A vacuum pump is cooled by a fan on its own shaft, turning at 1,420 rpm. It draws room air of up to 40 °C, with some dust, through a 156 mm round intake in front. The air leaves backward, through an oil cooler and through slots centred 80 to 122 mm from the axis.

Measure from the shaft's shoulder, forward to the intake:

- The seat is 23.98 mm across and 32 mm long; the shoulder is 30 mm across.
- A key 8 mm wide stands from 2.5 to 27.5 mm, its top 15 mm from the axis.
- An M10 screw with a 30 mm washer closes the shaft's end.
- Screw heads on a 104 mm circle reach 1.5 mm forward.
- The head of the gas ballast valve, centred 68 mm from the axis, reaches 5 mm forward.
- The intake grille is at 55 mm.
- The nearest wall is 109 mm from the axis, and 107 mm beyond 48 mm forward.

The shaft carries the heat of oil at up to 105 °C. We build 400 pumps a year. Tooling money is €40,000 for the whole pump, and no other part needs a costly tool.

Sixteen blades, a disc and a hub would be many pieces to join, so I spend tooling money on one injection mould, even for 400 a year. Glass-filled PA6 stands the warm shaft. The rim runs at 14.9 m/s, which gives a stress of only about 1,360 x 14.9² = 0.3 MPa.

The wheel is 200 mm across and leaves 9 mm to the nearest wall. Its 3 mm disc starts 9 mm ahead of the shoulder, 7.5 mm clear of the screw heads and 4 mm clear of the gas ballast valve. The blades are radial and 33 mm high, and end 10 mm short of the grille. All stand on the front of the disc with 1° of draft, so the mould opens straight. Four ribs tie the hub to four blades, and the roots are rounded.

The bore is reamed to 24 mm and the keyway broached, because a moulded bore needs taper. The hub is 32.3 mm long, 0.3 mm more than its seat, so the washer clamps the hub and not the shaft.

The part in FreeCAD (millimetres):

```python
"""Fan."""

import math

import FreeCAD as App
import Part
from FreeCAD import Vector

DRAFT = 1
SHOULDER = 98
FAN_SEAT_D = 24
FAN_END = 130
KEY_W = 8
HUB_KEYWAY = 3.3
FAN_D, FAN_HUB_L, FAN_BACK, FAN_T, FAN_BLADES, BLADE_H = 200, FAN_END - SHOULDER + 0.3, 9, 3, 16, 33  # the washer nips the hub
FAN_ROOT_R, FAN_RIB_R = FAN_T / 2, 2  # inside corners: on the disc, and up the hub and ribs

O, Z = Vector(0, 0, 0), Vector(0, 0, 1)


def turned(*corners):
    """A body of revolution from (diameter, z) corners, with its seam on +y."""
    points = [Vector(0, d / 2, z) for d, z in corners]
    return Part.Face(Part.makePolygon(points + points[:1])).revolve(O, Z, 360)


def bars(radius, length, height, count):
    """Drafted upright bars on the disc, centred on a circle of the given radius."""
    inset = height * math.tan(math.radians(DRAFT))
    x1, x2, y = radius - length / 2, radius + length / 2, FAN_T / 2
    bar = Part.makeWedge(x1, 0, -y, -y + inset, x1 + inset, x2, height, y, y - inset, x2 - inset)
    bar.rotate(O, Vector(1, 0, 0), 90)
    bar.translate(Vector(0, 0, FAN_BACK + FAN_T))
    return [bar.rotated(O, Z, i * 360 / count) for i in range(count)]


def fan_moulding():
    """Radial fan; its hub bears on the shaft's shoulder at z = 0."""
    deck = FAN_BACK + FAN_T
    rib_h = 12
    hubs = []
    for y, d, turn in (0, FAN_SEAT_D + 8, 0), (FAN_SEAT_D / 2 - 1, 18, 180):  # the hub, and a bulge round its keyway
        body = turned((0, 0), (d - 0.4, 0), (d, FAN_BACK), (d - 0.8, FAN_HUB_L), (0, FAN_HUB_L))
        hubs.append(body.rotated(O, Z, turn).translated(Vector(0, y, 0)))  # each seam is buried in the other body
    fan = hubs[0].fuse(hubs[1]).removeSplitter()
    # the upright edges are the hollows between hub and bulge
    fan = fan.makeFillet(FAN_RIB_R, [e for e in fan.Edges if e.BoundBox.ZLength > 1])

    blades = bars(FAN_D / 2 - 29, 54, BLADE_H, FAN_BLADES)
    ribs = bars(31, 34, rib_h, 4)  # ribs, which run flush into four of the blades
    fan = fan.multiFuse(blades + ribs).removeSplitter()
    # where the ribs meet the hub and the blades, but not the long edges along their tops
    corners = [
        e for e in fan.Edges
        if e.CenterOfMass.z > deck + 1
        and all(v.Z < deck + rib_h + 0.01 for v in e.Vertexes)
        and e.Length < 20
    ]
    fan = fan.makeFillet(FAN_RIB_R, corners)

    rim_r = FAN_D / 2
    disc = Part.makeCone(rim_r, rim_r - FAN_T * math.tan(math.radians(DRAFT)), FAN_T, Vector(0, 0, FAN_BACK))
    fan = fan.fuse(disc).removeSplitter()
    # the two largest faces are the sides of the disc
    roots = [
        e
        for side in sorted(fan.Faces, key=lambda f: f.Area)[-2:]
        for root in side.Wires if not root.isSame(side.OuterWire)
        for e in root.Edges
    ]
    return fan.makeFillet(FAN_ROOT_R, roots)


def fan_bore():
    r, x = FAN_SEAT_D / 2, (KEY_W + 0.1) / 2
    y, top = math.sqrt(r**2 - x**2), r + HUB_KEYWAY
    arc = Part.Arc(Vector(x, y, 0), Vector(0, -r, 0), Vector(-x, y, 0)).toShape()
    key = Part.makePolygon([Vector(-x, y, 0), Vector(-x, top, 0), Vector(x, top, 0), Vector(x, y, 0)])
    return Part.Face(Part.Wire([arc] + key.Edges))


result = fan_moulding().cut(fan_bore().extrude(Vector(0, 0, FAN_HUB_L)))
Part.show(result)
```
